Design the cover of a water cannon's control box, to be opened for service at height. The box's open rim is 164 x 264 mm outside; its centre is the datum, x across and y along. On each long side two M5 nuts, 8.7 mm across, stand 2 mm proud, at y ±100 and 13 mm behind the rim. A foam seal 6 mm thick lies between rim and cover and should be pressed to 4 mm. A conduit fitting with an M20 thread enters from the front at x −60, y 88, and its conduit does not move in service. The box hangs in damp, dusty air and may be sprayed. Hands hold the cover by its edges. 400 are made each year.

At this volume a folded tray needs no tool of its own. I cut it by laser from 1.5 mm 5052, fold four sides on the brake with 1.5 mm inside radius, and weld and dress the corners, which also keeps spray out.

Inside it is 168.2 mm wide: the box plus 2.1 mm each side, so it slides over the nuts with 0.1 mm to spare before coating; the coat can take that up, and the thin sides then have to give a little. The nuts then back the cover's sides, and tightening the screws doesn't bend them in.

The rim is 26 mm deep. Four 5.5 mm holes, 18.5 mm from the outer face, line up with the nuts when the inner face stands 4 mm from the box's rim. So the holes set the seal's squeeze.

A 20.4 mm hole takes the conduit fitting. The rim's outer edge gets a 0.5 mm chamfer for the hands before powder coating.

CAD program (build123d, mm):

```python
"""Box lid. It lies on its outer face, with z pointing into the box, so its x runs opposite to the brief's."""

from build123d import *

entry_thread = 20
box_w, box_h, box_depth, box_t, box_r, corner_gap = 164, 264, 108, 1.5, 1.5, 0.2
lid_rim = 26
lid_play = 2.1
lid_seal_set = 4
rim_break = 0.5  # on the outer edge of the lid's rim
lid_screw_y, lid_screw_z = 100, 95  # the clinch nuts stand outside the box, and space the lid
front_entry = (-60, 88)
clear = {3: 3.4, 4: 4.5, 5: 5.5, 6: 6.6, 8: 9}
DOWN = (Align.CENTER, Align.CENTER, Align.MAX)


def hole(d, depth):
    Cylinder(d / 2, depth, align=DOWN, mode=Mode.SUBTRACT)


def facing(origin, normal, along=None):
    return Plane(origin=origin, x_dir=along, z_dir=normal)


lid_w, lid_h = box_w + 2 * (lid_play + box_t), box_h + 2 * (lid_play + box_t)
lid_z = box_depth + lid_seal_set + box_t
entry_hole = entry_thread + 0.4


def tray(w, h, depth):
    """A sheet with four sides folded up. Its corners are welded shut and dressed before coating; the beads are left out"""
    bend = box_r + box_t
    for plane, across, along in ((Plane.XZ, w, h), (Plane.YZ, h, w)):
        with BuildSketch(plane) as channel:
            RectangleRounded(across, 2 * depth, bend, align=(Align.CENTER, Align.MIN))
            with Locations((0, box_t)):
                RectangleRounded(across - 2 * box_t, 2 * depth, box_r, align=(Align.CENTER, Align.MIN), mode=Mode.SUBTRACT)
            Rectangle(across, depth, align=(Align.CENTER, Align.MIN), mode=Mode.INTERSECT)
        extrude(channel.sketch, along / 2 - bend, both=True)
        with BuildSketch(plane) as sides:
            with Locations(*[(s * (across - box_t) / 2, bend + box_t) for s in (1, -1)]):
                Rectangle(box_t, depth - bend - box_t, align=(Align.CENTER, Align.MIN))
        extrude(sides.sketch, along / 2 - box_t - corner_gap, both=True)


def side_planes(w, z):
    return [facing((s * w / 2, y, z), (s, 0, 0)) for s in (1, -1) for y in (lid_screw_y, -lid_screw_y)]


with BuildPart() as part:
    tray(lid_w, lid_h, lid_rim)
    rim = part.edges().group_by(Axis.Z)[-1]
    chamfer([rim.sort_by(axis)[end] for axis in (Axis.X, Axis.Y) for end in (0, -1)], rim_break)
    with Locations((-front_entry[0], front_entry[1], box_t)):
        hole(entry_hole, box_t)
    with Locations(*side_planes(lid_w, lid_z - lid_screw_z)):
        hole(clear[5], box_t)

result = part.part
```
